A 324 mm hull tube for 300 m depth needs its fore end closed against 3 MPa of sea water, on six vehicles a year. From the tube's end face, the bore is 301 mm for 57 mm, widened to 305 over the first 19, with radial M6 holes at 12, ±22.5, ±67.5, ±120 and ±165° from the top; inside, a rack hangs from six M5 on a 282 mm circle, the first at the top, 55 mm in. Ahead of the end face a 3 mm nose skin, 324 mm outside, laps 22 mm over the closure on eight evenly spaced M4 at 11, the first 22.5° from the top. The closure's fore face takes seven 1/2-20 UNF fittings with 28 mm stems, one central and six on 190 mm, the first 30° from the top, four M6 posts on 86 mm, the first at 45°, and two M6 anodes on 250 mm, at top and bottom.

It is a plate and a deep spigot in one piece, turned from a slice of 6061-T6 bar from both sides, then drilled and tapped in its faces and round its side, and anodised.

The plate is 27 mm thick, so the 28 mm stems reach right through. Taken as a disc free to tilt on the tube's end at 155 mm radius, it sees 1.24 × 3 × (155/27)² = 123 MPa. The central port can double that locally, close to yield. The 55 mm deep skirt resists the tilting and lowers it; a pressure test has to show how far.

The sea presses the shoulder against the tube, so the radial screws do not carry the pressure. They sit in the wide mouth, with two O-rings behind them at 26 and 38 mm. The skirt is 22 mm thick under the screws, so their threads stay blind. The nose fits on a 317.3 mm seat, which leaves 0.35 mm round for the skin.

The model, in build123d:

```python
"""Front bulkhead. z counts aft from the tube's end face, into the tube; x points to the top."""

from collections import namedtuple
from math import radians, tan
from build123d import *

HULL_R = 162
SEAL_R = 150.5  # machined bore of every tube end
SPIGOT_R = SEAL_R - 0.1
MOUTH_R = 152.5
CLEAR_R = 135  # bore of the skirt behind the screws
LEAD_IN = 1.5  # length of the 30 degree lead-in for O-rings
END_SPIGOT, END_SCREW_AT = 55, 12  # screwed joints
END_SCREW_ANGLES = [side * angle for angle in (22.5, 67.5, 120, 165) for side in (1, -1)]  # uneven below, so that the bulkhead goes in one way only
END_LAND, END_LAND_R = 19, MOUTH_R - 0.15  # the screws lie in the wide mouth, where no O-ring touches their holes
END_STEP = END_LAND - 0.5
END_WAY_R, END_WAY = 130, END_LAND + 2  # leaves 7 of metal under them
END_GROOVES = (26, 38)
GROOVE = {5.33: (4.3, 7.1), 3.53: (2.8, 4.7), 2.62: (2.0, 3.6)}  # AS568 cord: depth and width of its groove
RACK_PCR, RACK_SCREWS = 141, 6
PORT_D, PORT_PITCH = 12.7, 1.27  # 1/2-20 UNF port for underwater connectors
NOSE_CUFF = 22
SKIN = 3
SKIN_PLAY = 0.35
NOSE_SCREWS = 8
BULKHEAD_PLATE = 27
FRONT_PORT_R, FRONT_PORT_COUNT, FRONT_ANODE_R = 95, 6, 125
MODEM_POST_R = 43
COARSE = {3: 0.5, 4: 0.7, 5: 0.8, 6: 1.0, 8: 1.25}
FLIP = Rot(180, 0, 0)
Drilling = namedtuple("Drilling", "places d depth thread pitch length sink reamed flat", defaults=(0, 0, 0, 0, False, False))


def outward(z, angle, r):
    """On a round piece: z points away from its axis, x along it."""
    return Rot(0, 0, angle) * Location(Plane((r, 0, z), x_dir=(0, 0, 1), z_dir=(1, 0, 0)))


def spaced(count, first=0):
    return [first + 360 * k / count for k in range(count)]


def circle(r, count, z=0, first=0, under=False):
    """Places on a bolt circle, looking up, or down if they lie on an underside."""
    return [Rot(0, 0, a) * Pos(r, 0, z) * (FLIP if under else Pos()) for a in spaced(count, first)]


def tapped(places, m, length, through=False, pitch=None, flat=False):
    pitch = pitch or COARSE[m]
    length += through * (2 * pitch + 0.5)
    return Drilling(places, round(m - pitch, 1), round(length + 1.5 * pitch + 0.1, 1), m, pitch, round(length, 1), flat=flat)


def drill(*drillings):
    """Cuts holes into the part that is being built: to their depth, with the drill's point, thread and countersink."""
    for hole in drillings:
        r, mouth = hole.d / 2, max(hole.thread, hole.d, hole.sink) / 2
        steps = [(mouth, -hole.length), (r, -hole.length)] if hole.thread else [(r, r - mouth)] * bool(hole.sink)
        side = [(0, 0.5), (mouth, 0.5), (mouth, 0), *steps, (r, -hole.depth), (0, -hole.depth - (0 if hole.flat else r / tan(radians(59))))]
        cutter = Solid.revolve(Face(Wire.make_polygon([(x, 0, z) for x, z in side])), 360, Axis.Z)
        with Locations(*hole.places):
            add(cutter, mode=Mode.SUBTRACT)


def half_section(outside, inside=None):
    with BuildSketch(Plane.XZ) as half:
        with BuildLine():
            Polyline(*outside, *(inside or [(0, outside[0][1]), (0, outside[-1][1])])[::-1], close=True)
        make_face()
    return half.sketch


def hoop(r0, r1, z0, z1):
    return half_section([(r1, z0), (r1, z1)], [(r0, z0), (r0, z1)])


def o_ring_grooves(bore_r, cord, starts):
    """Grooves in a spigot that seals in a bore: (root radius, from, to)."""
    depth, width = GROOVE[cord]
    return [(bore_r - depth, z, z + width) for z in starts]


def cut_grooves(grooves):
    for r, z0, z1 in grooves:
        revolve(hoop(r, r + 8, z0, z1), Axis.Z, mode=Mode.SUBTRACT)


LEAD_RISE = LEAD_IN * tan(radians(30))


def end_screw_places(z, r):
    return [outward(z, a, r) for a in END_SCREW_ANGLES]


END_SEALS = o_ring_grooves(SEAL_R, 5.33, END_GROOVES)


def spigot_side(z, length):
    return [(SPIGOT_R, z), (SPIGOT_R, z + length - LEAD_IN), (SPIGOT_R - LEAD_RISE, z + length)]


def end_spigot_side(z):
    return [(END_LAND_R, z), (END_LAND_R, z + END_STEP), *spigot_side(z + END_STEP, END_SPIGOT - END_STEP)]


def front_circle(z, under=False):
    """Places of the bulkhead's six outer ports."""
    return circle(FRONT_PORT_R, FRONT_PORT_COUNT, z, 180 / FRONT_PORT_COUNT, under)


NOSE_SEAT_R = HULL_R - SKIN - SKIN_PLAY
FRONT_PORTS = [Pos(0, 0, -NOSE_CUFF) * FLIP, *front_circle(-NOSE_CUFF, under=True)]
FRONT_POSTS = circle(MODEM_POST_R, 4, -NOSE_CUFF, 45, under=True)
FRONT_ANODES = circle(FRONT_ANODE_R, 2, -NOSE_CUFF, under=True)
FRONT_FACE_HOLES = [tapped(FRONT_PORTS, PORT_D, BULKHEAD_PLATE, True, PORT_PITCH), tapped(FRONT_POSTS + FRONT_ANODES, 6, 15)]
SPIGOT_RIM_HOLES = tapped(circle(RACK_PCR, RACK_SCREWS, END_SPIGOT), 5, 12)
SPIGOT_SIDE_HOLES = tapped(end_screw_places(END_SCREW_AT, END_LAND_R), 6, 12)
NOSE_SEAT_HOLES = tapped([outward(-NOSE_CUFF / 2, a, NOSE_SEAT_R) for a in spaced(NOSE_SCREWS, 180 / NOSE_SCREWS)], 4, 11)

with BuildPart() as bulkhead:
    floor = BULKHEAD_PLATE - NOSE_CUFF
    outside = [(NOSE_SEAT_R - LEAD_RISE, -NOSE_CUFF), (NOSE_SEAT_R, LEAD_IN - NOSE_CUFF), (NOSE_SEAT_R, 0), *end_spigot_side(0)]
    revolve(half_section(outside, [(0, -NOSE_CUFF), (0, floor), (END_WAY_R, floor), (END_WAY_R, END_WAY), (CLEAR_R, END_WAY), (CLEAR_R, END_SPIGOT)]), Axis.Z)
    cut_grooves(END_SEALS)
    drill(*FRONT_FACE_HOLES, SPIGOT_RIM_HOLES, SPIGOT_SIDE_HOLES, NOSE_SEAT_HOLES)

result = bulkhead.part
```
